In a mower's robot arm this piece is the side of a fork that alone carries the next link; 6,000 a year, two per arm. Take the joint axis as origin and count outward from the link's mid-plane. The joint's steel hub ends at 35.5 mm, at the shoulder counting a 0.15 mm friction shim that keeps it from slipping: 25 mm in diameter, with six M3 threads on a 19 mm circle. Round it a nose of 47.8 mm, bored to 38 mm, ends at 35 mm and turns with the link; inside it the bearing's inner ring ends at 34 mm, where the cheek bears on it. The link's drum ends at 29 mm, and its seal runs on a flat steel ring, 50.4 to 55.2 mm in diameter and 0.5 mm thick, to be carried flush at 29.5 mm. The fork's block has a flat side at 29.5 mm, from 34.5 to 45.5 mm below the axis, with M4 threads 40 mm below and 13 mm each side. An outer cap pushes onto a 44.6 mm spigot, 2 mm high. The joint peaks at 38 N m; a side slope adds about 8 N m of bending.

With no help from the fork's other side, stiffness comes first. I cast the cheek in A380, 9.5 mm deep, with a 58 mm round head and a 40 mm wide foot. The depth is kept from the foot to the ring round the hub: only a 51 mm room for the turning nose and one 13 x 14 mm pocket in the foot are hollowed. Between the hub and that ring the load crosses the room's floor, which is only 3.5 mm thick. Solid rails, 13 mm wide, remain on either side of that pocket and tie the ring round the hub to the screws.

The hub sits in a recess bored to 25.02 mm after casting, since draft would spoil its centring. Six cored holes take its screws from outside, inside the cap's spigot. The steel ring lies in a shallow groove on the inner face.

Two countersunk M4 screws hold the foot. At the peak, 38 N m over 26 mm gives each about 1.5 kN of shear, or 166 MPa, which a 10.9 screw takes.

The part in FreeCAD (millimetres):

```python
"""Drive cheek."""

import math
import FreeCAD as App
import Part
from FreeCAD import Vector

DRAFT = math.tan(math.radians(1))
CORE_DRAFT = math.tan(math.radians(3))
SIDES = (1, -1)  # left, right
CHEEK_R, CHEEK_IN, CHEEK_OUT, HUB_FACE = 29, 29.5, 39, 35.5
CHEEK_FOOT = 45.5
CHEEK_HALF = 20
CHEEK_SCREW = (13, 40)
CAP_SEAT_R = 22.3
OPENING_R = 20.8
CARRIER_ROOM = 51.2
HUB_R, HUB_SCREWS_R, PILOT_H = 12.5, 9.5, 1.5  # every joint's output: six M3 on a 19 circle, pilot 25
DRUM_SEAL_LIP_R = 26.7
WEAR_OUT, WEAR_T = 0.9, 0.5  # a wear ring, from the lip's radius


def oblong(length, width, r, x=0, y=0):
    return [(x + a * length / 2, y + b * width / 2, r) for a, b in ((1, -1), (1, 1), (-1, 1), (-1, -1))]


def round_end(x, r, root, half, corner=2):
    """Outline from a root of that half width to a full round of radius r about (x, 0)."""
    reach = math.hypot(x - root, half)
    flare = math.asin(r / reach) - math.asin(half / reach)
    tip = r * math.tan(math.pi / 4 + flare / 2)
    return [(root, -half, corner), (x + r, -tip, r), (x + r, tip, r), (root, half, corner)]


def outline(corners, inset=0, z=0):
    """A wire through convex corners (x, y, radius), anticlockwise, moved in by inset."""
    points, bends = [Vector(x, y, z) for x, y, _ in corners], []
    for k, point in enumerate(points):
        back = points[k - 1] - point
        on = points[(k + 1) % len(points)] - point
        back.normalize()
        on.normalize()
        middle = back + on
        middle.normalize()
        half = math.acos(back.dot(on)) / 2
        tip = point + middle * (inset / math.sin(half))
        r = max(corners[k][2] - inset, 0.5)
        bends.append((tip + back * (r / math.tan(half)), tip + middle * (r / math.sin(half) - r), tip + on * (r / math.tan(half))))
    edges = []
    for k, (start, middle, end) in enumerate(bends):
        edges.append(Part.Arc(start, middle, end).toShape())
        following = bends[(k + 1) % len(bends)][0]
        if (following - end).Length > 1e-4:
            edges.append(Part.LineSegment(end, following).toShape())
    return Part.Wire(edges)


def loft(corners, *levels):
    """A ruled solid through the outline at each (height, inset)."""
    return Part.makeLoft([outline(corners, inset, z) for z, inset in levels], True, True)


def peg(d, z0, z1, draft=DRAFT, x=0, y=0):
    """A boss or a cored hole, d across at z1 and wider toward z0."""
    wide = d / 2 + draft * abs(z1 - z0)
    radii = (wide, d / 2) if z1 > z0 else (d / 2, wide)
    return Part.makeCone(*radii, abs(z1 - z0), Vector(x, y, min(z0, z1)))


def rod(d, z0, z1):
    """A plain round between two heights."""
    return Part.makeCylinder(d / 2, z1 - z0, Vector(0, 0, z0))


y, x = CHEEK_SCREW
shape = round_end(0, CHEEK_R, -CHEEK_FOOT, CHEEK_HALF)
cheek = loft(shape, (CHEEK_IN, 0), (CHEEK_OUT - 2, 0.15), (CHEEK_OUT, 2))

# it alone carries the link, so it keeps its full depth from the foot to the ring round the hub
cheek = cheek.cut(peg(CARRIER_ROOM, CHEEK_IN, HUB_FACE, CORE_DRAFT))
pocket = oblong(13, 14, 2, 3.5 - x)
cheek = cheek.cut(loft(pocket, (CHEEK_IN, 0), (HUB_FACE, CORE_DRAFT * (HUB_FACE - CHEEK_IN))))

# the wear ring's and the cap's seat
cheek = cheek.cut(rod(2 * (DRUM_SEAL_LIP_R + WEAR_OUT + 0.1), CHEEK_IN, CHEEK_IN + WEAR_T))
cheek = cheek.fuse(rod(2 * CAP_SEAT_R, CHEEK_OUT - 1, CHEEK_OUT + 2)).removeSplitter()
cheek = cheek.cut(rod(2 * OPENING_R - 1, CHEEK_OUT, CHEEK_OUT + 2))

# the hub's recess and screw holes
cheek = cheek.fuse(rod(2 * HUB_R + 4, HUB_FACE - PILOT_H, HUB_FACE + 1)).removeSplitter()
cheek = cheek.cut(rod(2 * HUB_R + 0.02, HUB_FACE - PILOT_H, HUB_FACE))
for k in range(6):
    angle = math.radians(60 * k)
    cheek = cheek.cut(peg(3.3, HUB_FACE, CHEEK_OUT, x=HUB_SCREWS_R * math.cos(angle), y=HUB_SCREWS_R * math.sin(angle)))

# the foot's countersunk screws
for side in SIDES:
    cheek = cheek.cut(peg(4.4, CHEEK_OUT, CHEEK_IN, x=-x, y=side * y))
    cheek = cheek.cut(peg(4.4, CHEEK_OUT, CHEEK_OUT - 2.3, 1, -x, side * y))

result = cheek.removeSplitter()
Part.show(result)
```
